Trays in our cart's rack slide in by hand and rest on a pair of level rails. Please design the rail.

It runs across two uprights, each 30 mm square, with their centres 593 mm apart and 623 mm over their outer faces. The rail lies against the side of both uprights, which have 8 mm T-slots facing it that take M6 nuts; a screw may reach 8 mm into a slot. Its ends should be flush with the uprights' outer faces.

Trays are 600 mm long and slide along the rail, resting on its top by at least 20 mm. The gap to the facing rail has to stay 370 mm, with 430 mm between uprights, and no screw head may stand in that gap. Each rail carries about 82 N, spread along it. The height is set with a gauge at assembly. Dry indoor use; 288 a year.

The gap and the uprights fix the rail's width at (430 - 370) / 2 = 30 mm. A standard 30 x 30 slotted profile in 6063-T6 gives exactly that, needs only sawing and drilling, and has an anodised top for the trays to slide on.

It is 623 mm long, flush with the uprights. A 6.6 mm hole crosses it 15 mm from each end, on the uprights' centres. Each hole has a 13 mm counterbore, 9 deep, on the side that faces the gap. A washer and an M6 head together are 7.6 mm high, so they stay inside. An M6 x 30 screw then reaches 7.4 mm past the rail, into the T-nut. One screw at each end lets the rail slide up or down until it is tightened.

Load hardly matters: 82 N over 593 mm gives 6.1 N m, about 3 MPa, and a sag near 0.1 mm. The joints choose the section here.

The model, in build123d:

```python
"""Bin rail, drawn along z from one end. Its +y side faces the gap, and x is the height."""

from build123d import *

CLEAR = {3: 3.4, 4: 4.5, 5: 5.5, 6: 6.6, 8: 9, 10: 11}  # clearance holes
HALF_W = 250
PROFILE, SLOT_W, SLOT_LIP, SLOT_ROOM, SLOT_D, CORE_D, VOID_D, VOID_PITCH = 30, 8.2, 2.2, 16.5, 9, 6.8, 4.2, 23.2  # 30 x 30, slot 8
HALF = PROFILE / 2
STUB_GAP = 1.5  # with HALF_W and two profiles, it makes half the rail's length
RACK_W = 2 * (HALF_W + STUB_GAP + 2 * PROFILE)
TAP_DEPTH = 24  # in the profile's core


def outline(*corners):
    """A polygon from corners (u, v) or (u, v, radius)."""
    points = [c[:2] for c in corners]
    area = sum(a[0] * b[1] - b[0] * a[1] for a, b in zip(points, points[1:] + points[:1]))
    with BuildSketch() as shape:
        Polygon(*(points if area > 0 else points[::-1]), align=None)
        for corner in corners:
            if len(corner) == 3:
                fillet(shape.vertices().sort_by_distance((*corner[:2], 0))[0], corner[2])
    return shape.sketch


def symmetric(*corners):
    """A polygon from the corners of its right half."""
    return outline(*corners, *[(-c[0], *c[1:]) for c in corners[::-1]])


def section():
    """30 x 30 profile with four 8 mm T-slots."""
    lip, floor = HALF - SLOT_LIP, HALF - SLOT_D
    groove = symmetric((SLOT_W / 2, HALF), (SLOT_W / 2, lip), (SLOT_ROOM / 2, lip), (SLOT_ROOM / 2, lip - 3), (SLOT_ROOM / 2 - (lip - 3 - floor), floor))
    with BuildSketch() as shape:
        RectangleRounded(PROFILE, PROFILE, 2)
        with PolarLocations(0, 4):
            add(groove, mode=Mode.SUBTRACT)
        Circle(CORE_D / 2, mode=Mode.SUBTRACT)
        with GridLocations(VOID_PITCH, VOID_PITCH, 2, 2):
            Circle(VOID_D / 2, mode=Mode.SUBTRACT)
    return shape.sketch


length = RACK_W
tapped = ()
bores = [HALF, RACK_W - HALF]
screw = 6
head = 13

with BuildPart() as bar:
    extrude(section(), length)
    for z in tapped:
        with Locations((0, 0, z)):
            Cylinder(8 / 2, 2 * TAP_DEPTH, mode=Mode.SUBTRACT)
    for z in bores:
        with Locations(Plane((0, HALF, z), z_dir=(0, 1, 0))):
            CounterBoreHole(CLEAR[screw] / 2, head / 2, SLOT_D)

result = bar.part
```
